Optical patch cords lie in this 670 mm long yellow trough above data-centre racks; they are laid in from above, and 100,000 troughs are needed a year. Measured from the centre of the flat bracket top that it stands on, DIN 603 M6 cup square bolts (head 16.55 by 3.88 mm, neck 6.48 mm square) hold it 45.55 mm to each side, heads up and kept from turning; clamp jaws 4.5 mm thick reach in from 64 to 59 mm; couplers slide over an end outline 167.1 mm wide and 112.8 mm high; and a cover's 3 mm hooks enter from outside, 99.8 to 103.3 mm up. Brackets stand at most 1.5 m apart along a coupled run, so a trough over one bears a whole span's cords, 150 N at 100 N a metre; it also bears a 100 N sideways push on its top edge near a free end, in air up to 50 °C, and must meet UL 94 V-0, need no earthing and have nothing sharp or screwed among the cords.

Every neighbour meets this trough along its length or at a plain end, so one constant section can do everything. I extrude it in rigid PVC, which insulates, is coloured right through and can be had to V-0, and saw it square.

Floor, walls, lips and rails are all 3.2 mm, so that they cool evenly. The lower corners have a 13 mm outside radius, because the sideways push bends the wall hardest there.

Each lip curls outward round a 3.4 mm cavity, with a 3.5 mm groove below its tip for the cover's 3 mm hook. A 2.4 mm inner rib just below the lip stiffens the edge.

Underneath, an L and a T rail on each side form a bolt slot. Its room is 18.5 by 5.3 mm for the head, and its 6.8 mm mouth stops the square neck turning. The T's outer flange stands out 6 mm for the clamps. The floor is never drilled, and lengthwise edges are rounded by at least 0.8 mm. The saw leaves sharp, square edges at the ends, and the cords cross them, so all end edges are deburred and rounded by 0.5 mm.

The model, in FreeCAD:

```python
"""Channel."""

import FreeCAD as App
import Part
from FreeCAD import Vector
from math import cos, hypot, radians, sqrt, tan

LENGTH = 670
WIDTH = 167.1
HEIGHT = 112.8
WALL = 3.2  # one thickness for floor, walls, lips and rails, so that they cool evenly
LEAN = 4  # degrees, outward
CORNER_R = 13
SHOULDER_R = 2
EDGE_R = 0.8  # all other lengthwise edges
END_R = 0.5  # all edges of the sawn ends, which the cords cross
LIP_H = 13  # above the shoulder
LIP_SETBACK = 2.5  # room for the cover's edge
LIP_CAVITY = 3.4  # takes the cover's hook
LIP_BACK_R = 7
LIP_NOSE_R = 1.5
GROOVE = 3.5  # between the hook's tip and the shoulder
RIB_GAP = 3
RIB_T = 2.4
RAIL_H = 8.5
RAIL_ROOT_R = 1.6  # where the webs meet the floor
BASE_W = 128  # over the flanges that the bracket's clamps grip
FLANGE = 6
SLOT_W = 18.5  # for the DIN 603 M6 head, 16.55 across and 3.88 high at most
SLOT_MOUTH = 6.8  # keeps the DIN 603 M6 square neck, 6.48 at most, from turning
FLOOR_Z = RAIL_H + WALL
SHOULDER_Z = HEIGHT - LIP_H
SHOULDER_Y = WIDTH / 2 - SHOULDER_R + SHOULDER_R / tan(radians(45 - LEAN / 2))
JOG_Z = SHOULDER_Z - WALL
LIP_W = LIP_CAVITY + 2 * WALL
HOOK_Y = WIDTH / 2 - LIP_SETBACK
STEM_Y = HOOK_Y - LIP_W
RIB_Z = JOG_Z - RIB_GAP - RIB_T
SLOT_Y = BASE_W / 2 - FLANGE - WALL - SLOT_W / 2


def on_wall(z, depth=0):
    """The point of the leaning wall at height z, so deep under its outer face."""
    return SHOULDER_Y - (SHOULDER_Z - z) * tan(radians(LEAN)) - depth / cos(radians(LEAN)), z


def at_start(y, z):
    """The point (y, z) of the section at the channel's start."""
    return Vector(-LENGTH / 2, y, z)


def bar(y, z, width, height):
    """A full-length bar with its low corner at (y, z)."""
    return Part.makeBox(LENGTH, width, height, at_start(y, z))


def is_lengthwise(edge):
    """Whether an edge runs along the channel, not around one of its ends."""
    return edge.BoundBox.XLength > LENGTH / 2


def passes(edge, points):
    """Whether a lengthwise edge runs through one of these points of the section."""
    center = edge.CenterOfMass
    return any(hypot(center.y - y, center.z - z) < 0.01 for y, z in points)


# Lip, with the cavity's round back concentric with the outer one
cavity_r = LIP_BACK_R - WALL
cavity_back = (STEM_Y + WALL, HEIGHT - LIP_BACK_R)
cavity_top = HEIGHT - LIP_BACK_R + sqrt(cavity_r**2 - (cavity_r - LIP_CAVITY) ** 2)
cavity_arc = Part.Arc(
    at_start(*cavity_back),
    at_start(
        STEM_Y + LIP_BACK_R - cavity_r * sqrt(0.5),
        HEIGHT - LIP_BACK_R + cavity_r * sqrt(0.5),
    ),
    at_start(HOOK_Y - WALL, cavity_top),
)
lip_lines = Part.makePolygon([
    at_start(HOOK_Y - WALL, cavity_top),
    at_start(HOOK_Y - WALL, SHOULDER_Z + GROOVE),
    at_start(HOOK_Y, SHOULDER_Z + GROOVE),
    at_start(HOOK_Y, HEIGHT),
    at_start(STEM_Y, HEIGHT),
    at_start(STEM_Y, JOG_Z),
    at_start(HOOK_Y, JOG_Z),
    at_start(HOOK_Y, SHOULDER_Z),
    at_start(STEM_Y + WALL, SHOULDER_Z),
    at_start(*cavity_back),
])
lip_wire = Part.Wire(lip_lines.Edges + [cavity_arc.toShape()])
lip = Part.Face(lip_wire).extrude(Vector(LENGTH, 0, 0))

# Rails
web_y = SLOT_W / 2 + WALL
rails = (
    bar(SLOT_Y - web_y, 0, 2 * web_y, RAIL_H)
    .fuse(bar(SLOT_Y, 0, BASE_W / 2 - SLOT_Y, WALL))
    .cut(bar(SLOT_Y - SLOT_MOUTH / 2, 0, SLOT_MOUTH, WALL))
    .cut(bar(SLOT_Y - SLOT_W / 2, WALL, SLOT_W, RAIL_H))
)

# Half of the channel: floor and wall, then rib, lip and rails
section = [
    (0, RAIL_H), on_wall(RAIL_H), on_wall(SHOULDER_Z), (HOOK_Y - WALL, SHOULDER_Z),
    (HOOK_Y - WALL, JOG_Z), on_wall(JOG_Z, WALL), on_wall(FLOOR_Z, WALL), (0, FLOOR_Z),
]
outline = Part.makePolygon([at_start(y, z) for y, z in section + section[:1]])
half = Part.Face(outline).extrude(Vector(LENGTH, 0, 0))
rib = bar(STEM_Y, RIB_Z, on_wall(RIB_Z, WALL / 2)[0] - STEM_Y, RIB_T)
half = half.multiFuse([rib, lip, rails]).removeSplitter()

rounds = [
    (CORNER_R, [on_wall(RAIL_H)]),
    (CORNER_R - WALL, [on_wall(FLOOR_Z, WALL)]),
    (SHOULDER_R, [on_wall(SHOULDER_Z), (STEM_Y, JOG_Z)]),
    (LIP_BACK_R, [(STEM_Y, HEIGHT)]),
    (LIP_NOSE_R, [(HOOK_Y, HEIGHT)]),
    (RAIL_ROOT_R, [(SLOT_Y + y, RAIL_H) for y in (-web_y, -SLOT_W / 2, SLOT_W / 2, web_y)]),
]

# The edges on the middle plane and at the start of the cavity's arc stay as they are
not_small = [(0, RAIL_H), (0, FLOOR_Z), cavity_back] + [p for _, points in rounds for p in points]
small = [e for e in half.Edges if is_lengthwise(e) and not passes(e, not_small)]
half = half.makeFillet(EDGE_R, small)
for radius, points in rounds:
    edges = [e for e in half.Edges if is_lengthwise(e) and passes(e, points)]
    half = half.makeFillet(radius, edges)

channel = half.fuse(half.mirror(Vector(0, 0, 0), Vector(0, 1, 0))).removeSplitter()
result = channel.makeFillet(END_R, [e for e in channel.Edges if not is_lengthwise(e)])
Part.show(result)
```
